A steering actuator has a ball screw and a servo side by side, joined by a toothed belt 450 mm long on pulleys of 60 and 20 teeth at 5 mm pitch; this part holds the two axes 120.8 mm apart. At the screw's axis it carries a support bearing 55 mm across, with three M6 screws in 6.6 mm holes on a 42 mm circle. A barrel 76 mm square, with M6 threads at ±31 both ways, joins the same face. The bearing's lock nut, 22 across and 8 long, reaches back through the part.

The servo has a 60 mm square flange on that face too, a 50 mm pilot 3 high, and holes for M5 screws on a 70 mm circle at 45 degrees. The pulley hubs end 11.5 mm short of the barrel's face. Screw thrust peaks at 11.5 kN either way. It works under a car, and 120 are needed yearly.

Belt centres decide the process. With no tensioner, the servo slides to set the belt, so its slots must run true to the line from the bearing's three threads, and the plate is milled from 6061 with all of them cut in one clamping.

Ten millimetres of thickness leaves 1.5 mm to the turning pulley hubs. It also gives the three M6 bearing threads 10 mm of aluminium. At peak pull each carries 11.5 / 3 = 3.8 kN. In the other direction the bearing presses on the plate, and the four corner screws into the barrel hold 2.9 kN each.

The outline, 196.8 x 76 mm with 6 mm corners, continues the barrel's square and reaches past the servo's flange. A 26 mm bore lets the 22 mm lock nut turn inside the plate's thickness, which keeps the actuator short. The servo's 50 mm pilot sits in a slot of 50.4 x 52.4 mm along the line between the axes, and its four M5 screws in slots of 5.5 x 7.5 mm the same way, so the servo can be drawn back 1.2 mm to set the belt before they are tightened. A round 50.4 mm bore would give only 0.2 mm: a belt of this length varies by about 0.25 mm in centre distance and the bearing can sit 0.3 mm off in its screw holes, 0.55 mm together before any tension, so the belt could stay slack and jump teeth. The slots leave 1.2 - 0.55 = 0.65 mm to tension it. The screws are M5 x 25, with 1 mm washers and lock nuts 5 mm high behind the plate, since a bare nut would sink into the slot's edges. With the servo's 7 mm flange that takes 7 + 10 + 1 + 5 = 23 mm, and the screws end 4 mm short of the belt. Anodising protects it from road wet.

The model, in FreeCAD:

```python
"""Servo plate. Z runs along the screw's axis; the barrel, the bearing and the servo sit on the face at z = 44."""

import math
import FreeCAD as App
import Part
from FreeCAD import Vector

PLATE_X = 34
BARREL_X = 44
BARREL = 76
BARREL_PORT = 31
BELT_CENTRES = 120.8
THRUST_CIRCLE = 42
SERVO_CIRCLE = 70
SERVO_SLIDE = 1  # each way, beyond the 0.2 that the pilot has in its width
CLEAR = {3: 3.4, 4: 4.5, 5: 5.5, 6: 6.6, 8: 9, 10: 11, 12: 13.5}
X = Vector(1, 0, 0)
Z = Vector(0, 0, 1)


def polar(radius, angle):
    return radius * math.cos(math.radians(angle)), radius * math.sin(math.radians(angle))


def circle_of(count, diameter, start=0.0):
    return [Vector(*polar(diameter / 2, start + 360 * k / count), 0) for k in range(count)]


def rods(points, d, length):
    return [Part.makeCylinder(d / 2, length, p, Z) for p in points]


def slot(at, d, slide):
    """A round hole drawn out along X, by `slide` each way."""
    right, left = ([at + X * (s * slide) + Vector(*polar(d / 2, t), 0) for t in (-90 * s, 90 - 90 * s, 90 * s)] for s in (1, -1))
    return Part.Face(Part.Wire([
        Part.Arc(*right).toShape(),
        Part.LineSegment(right[2], left[0]).toShape(),
        Part.Arc(*left).toShape(),
        Part.LineSegment(left[2], right[0]).toShape(),
    ]))


PORTS = [Vector(i * BARREL_PORT, j * BARREL_PORT, 0) for i in (-1, 1) for j in (-1, 1)]

plate = Part.makeBox(BELT_CENTRES + BARREL, BARREL, BARREL_X - PLATE_X, Vector(-BARREL / 2, -BARREL / 2, PLATE_X))
plate = plate.makeFillet(6, [e for e in plate.Edges if e.BoundBox.ZLength > 1])

holes = []
for points, d in (([Vector()], 26), (PORTS, CLEAR[6]), (circle_of(3, THRUST_CIRCLE), 6)):
    holes += rods(points, d, BARREL_X)
# The servo slides in these to set the belt
slots = [slot(X * BELT_CENTRES, 50.4, SERVO_SLIDE)] + [slot(p + X * BELT_CENTRES, CLEAR[5], SERVO_SLIDE) for p in circle_of(4, SERVO_CIRCLE, 45)]
holes += [s.extrude(Z * BARREL_X) for s in slots]

result = plate.cut(holes)
Part.show(result)
```
